This stud is driven by a hand knob against a chromed steel pillar, 31.93 mm in diameter, so that a microscope carrier and its head, 40 N together, stay at their height by friction. Measured from the pillar's axis, the carrier's M8 thread runs from 20 to 31 mm, and the knob's ABS hub, about 17 mm across and moulded round the stud's outer end, fills the space from 33.5 to 48 mm. Users tighten it with up to 2 N m and loosen it for every change of height, it must not mark the chrome, and 5,000 are needed a year.

At 2 N m an M8 thread pushes with about 2 / (0.2 x 0.008) = 1,250 N. With friction of 0.15 at the stud's side and the far side of the pillar this holds 375 N, ample for 40 N.

The point rubs on chrome at every tightening, so the whole stud is brass, which is softer. It ends in a 6 mm dog, 2.5 mm long. This keeps the thread off the pillar, and being thinner than the thread's core it can still be unscrewed if its end spreads. Its flat end first meets the round pillar along a line, where the brass beds in.

The stud is 24 mm long under its head, which puts the head 40 mm from the pillar's axis, inside the hub. The head is 11 mm across and 5.5 mm high, with 2.5 mm of ABS behind it.

It is turned in free-cutting brass, and the head's side has a straight knurl of 1 mm pitch over its full 5.5 mm. The ABS must hold this side with up to 1.9 MPa at 2 N m. On a plain round head it would fall short: ABS does not bond to brass, and its shrinkage of about 0.5% presses on the head with some 4 MPa, which at friction of 0.3 grips with 1.2 MPa, and with less as the ABS creeps. The knob would come to slip on the stud. Round the knurl the ABS between the ridges must shear off first, and it bears some 25 MPa in shear against the 1.9 MPa. The ridges' sloping flanks also press the hub outward, with no more than the same 1.9 MPa, which adds about 5 MPa of tension in its 3 mm wall. The knurl is rolled on a blank of 10.5 mm, whose 33 ridges rise to the 11 mm. The hold of the knurled head at 2 N m is still to be tested.

The model, in FreeCAD:

```python
"""Clamp stud. z = 0 is under its head, 40 mm from the pillar's axis; its point, at z = -24, meets the pillar."""

import FreeCAD as App
import Part
from FreeCAD import Vector

STUD_L, STUD_HEAD_D, STUD_HEAD_H, DOG_D, DOG_L = 24, 11, 5.5, 6, 2.5  # all brass, so that its point spares the chrome
RIDGES, RIDGE_H = 33, 0.5  # straight knurl of 1 mm pitch, rolled on a 10.5 mm blank; it keeps the head from turning in the knob's ABS


def turned(*outline):
    """A round piece from its half section (radius, z)."""
    points = [Vector(r, 0, z) for r, z in outline]
    section = Part.Face(Part.makePolygon(points + points[:1]))
    return section.revolve(Vector(0, 0, 0), Vector(0, 0, 1), 360)


def knurled(d, height):
    """A head up from z = 0 with a straight knurl, d across its ridges."""
    radii = [d / 2, d / 2 - RIDGE_H] * RIDGES
    points = [App.Rotation(Vector(0, 0, 1), i * 180 / RIDGES).multVec(Vector(r, 0, 0)) for i, r in enumerate(radii)]
    return Part.Face(Part.makePolygon(points + points[:1])).extrude(Vector(0, 0, height))


dog = DOG_L - STUD_L

result = turned((0, -STUD_L), (DOG_D / 2 - 0.3, -STUD_L), (DOG_D / 2, 0.3 - STUD_L), (DOG_D / 2, dog), (4, dog + 1), (4, -0.5), (4.5, 0), (0, 0)).fuse(knurled(STUD_HEAD_D, STUD_HEAD_H))
Part.show(result)
```
